The floor of a vehicle's electrics bay lies on two chassis rails. Datum: midway between the rails on their top faces; x right, y forward, z up, in mm.

- Rails 31.75 wide at x ±70; M8 bolts at (±70, ±156).
- Battery: 19 kg, 250 x 280, centred at x −45. Its straps take M6 at x −188 and 98, y ±80.
- Electrics, 3 kg, on M4: x −275 (y −145, −5, 50, 140); x 175 (y −125, −45, −15, 65, 92, 132); x 250 and 305 (y −21, 29); x 275 (y 51, 131).
- M3 pillars: x 240 and 314, y −130 and −40. Cover, M5: x 160 and 300, y ±159.
- 40 mm cable grommets face forward and rearward at x −200 and 104, z 180.
- Wheels throw spray from both ends.
- Room: x ±387, y ±180, z 0 to 250.
- 100 a year.

Spray comes from front and rear, and the floor overhangs its rails by 254 mm. One shape answers both: a sheet folded into a U, with a wall 238 mm high at each end. The walls keep water off and act as deep beams. Carrying half of 22 kg at the full overhang, each sees about 2 MPa.

DC01 steel, 1.9 mm, is laser cut with all its holes, bent twice and powder coated against the wet. The floor is 680 mm wide. The walls widen to 770 mm to shield more of the bay, and this widening starts 12 mm up, clear of the bends.

Strap and cover holes are 8.7 and 6.4 mm for pressed-in nuts, because nobody can hold a loose nut under the floor. The four cable holes are 40 mm. Cut edges are broken by 0.3 mm for the hands that wire it.

The model, in CadQuery:

```python
"""Belly pan."""

import cadquery as cq

SKIN = 1.9
SKIN_R = 2  # inside radius of its bends
TUBE = 31.75
CLEAR = {3: 3.4, 4: 4.5, 5: 5.5, 6: 6.6, 8: 9, 10: 10.2, 12: 12.2}  # screw holes
CLINCH = {4: (5.4, 7.9, 2), 5: (6.4, 8.7, 2), 6: (8.7, 11, 4)}  # hole, body, height
EDGE_BREAK = 0.3  # chamfer on the cut edges of the large sheets that a hand meets; small ones are tumbled
KEEL_X, KEEL_Z = 70, 118  # KEEL_Z: underside
KEEL_TOP = KEEL_Z + TUBE
PAN_W, PAN_L, PAN_BOLT_Y = 680, 356, 156
SPLASH_W, SPLASH_LOW, SPLASH_H = 770, 12, 238  # its two walls keep off the spray of the wheels
WAY_XS, WAY_Z, HARNESS_HOLE = (-200, 104), 330, 40  # grommets in both walls
BATTERY = (250, 280, 205)
BATTERY_X = -45
STRAP_Y = 80
STRAP_SCREW = 18
HOOD_X = 230
HOOD_SCREWS = [(HOOD_X + a * 70, b * 159) for a in (-1, 1) for b in (-1, 1)]
BOARD_AT = (277, -85)
BOARD_HOLES = [(a * 45, b * 37) for a in (-1, 1) for b in (-1, 1)]
PAN_UNITS = {  # middle, size, pitch of its two M4 holes, number of plugs
    "Drive controller": ((-275, -75), (110, 170, 52), 140, 7),
    "Steering driver": ((-275, 95), (80, 120, 36), 90, 2),
    "Converter 24 V": ((175, 25), (74, 100, 32), 80, 5),
    "Converter 12 V": ((175, -85), (74, 100, 32), 80, 2),
    "Chassis fuse block": ((175, 112), (60, 56, 30), 40, 3),
    "Contactor": ((250, 4), (50, 70, 50), 50, 4),
    "Precharge relay": ((305, 4), (36, 70, 30), 50, 3),
    "Safety relay": ((275, 91), (70, 100, 40), 80, 6),
}
SIGNS = (-1, 1)


def unit_holes(units):
    return [(x, y + b * pitch / 2) for (x, y), _, pitch, _ in units.values() for b in SIGNS]


STRAP_SCREWS = [(BATTERY_X + a * (BATTERY[0] / 2 + STRAP_SCREW), b * STRAP_Y) for a in SIGNS for b in SIGNS]
BOARD_SCREWS = [(BOARD_AT[0] - v, BOARD_AT[1] + u) for u, v in BOARD_HOLES]
PAN_BOLTS = [(a * KEEL_X, b * PAN_BOLT_Y) for a in SIGNS for b in SIGNS]

half = PAN_L / 2

# folded sheet: floor and two walls
inside = (
    cq.Workplane("XY", origin=(0, 0, SKIN))
    .box(SPLASH_W, PAN_L - 2 * SKIN, SPLASH_H, centered=(True, True, False))
    .edges("|X and <Z")
    .fillet(SKIN_R)
)
pan = (
    cq.Workplane("XY")
    .box(SPLASH_W, PAN_L, SPLASH_H, centered=(True, True, False))
    .edges("|X and <Z")
    .fillet(SKIN_R + SKIN)
    .cut(inside)
)

# outline of the walls, seen from the side: x, z, corner radius
side = [(PAN_W / 2, 0, 0), (PAN_W / 2, SPLASH_LOW, 3), (SPLASH_W / 2, SPLASH_LOW, 5), (SPLASH_W / 2, SPLASH_H, 8)]
outline = (
    cq.Workplane("XZ", origin=(0, half, 0))
    .polyline([(x, z) for x, z, _ in side] + [(-x, z) for x, z, _ in side[::-1]])
    .close()
    .extrude(PAN_L)
)
for x, z, radius in side[1:]:
    outline = (
        outline.edges("|Y")
        .filter(lambda e: abs(abs(e.Center().x) - x) < 0.1 and abs(e.Center().z - z) < 0.1)
        .fillet(radius)
    )
pan = pan.intersect(outline)

# break the cut edges, but not the corners across the sheet or the bend lines
pan = (
    pan.edges()
    .filter(lambda e: e.Length() > SKIN + 0.1 and abs(e.Length() - PAN_W) > 0.1)
    .chamfer(EDGE_BREAK)
)

# holes
pan = pan.cut(
    cq.Workplane("XZ", origin=(0, half, 0))
    .pushPoints([(x, WAY_Z - KEEL_TOP) for x in WAY_XS])
    .circle(HARNESS_HOLE / 2)
    .extrude(PAN_L)
)
for points, d in (
    (PAN_BOLTS, CLEAR[8]),
    (STRAP_SCREWS, CLINCH[6][0]),
    (HOOD_SCREWS, CLINCH[5][0]),
    (unit_holes(PAN_UNITS), CLEAR[4]),
    (BOARD_SCREWS, 4.2),
):
    pan = pan.cut(cq.Workplane("XY").pushPoints(points).circle(d / 2).extrude(SKIN))

result = pan
```
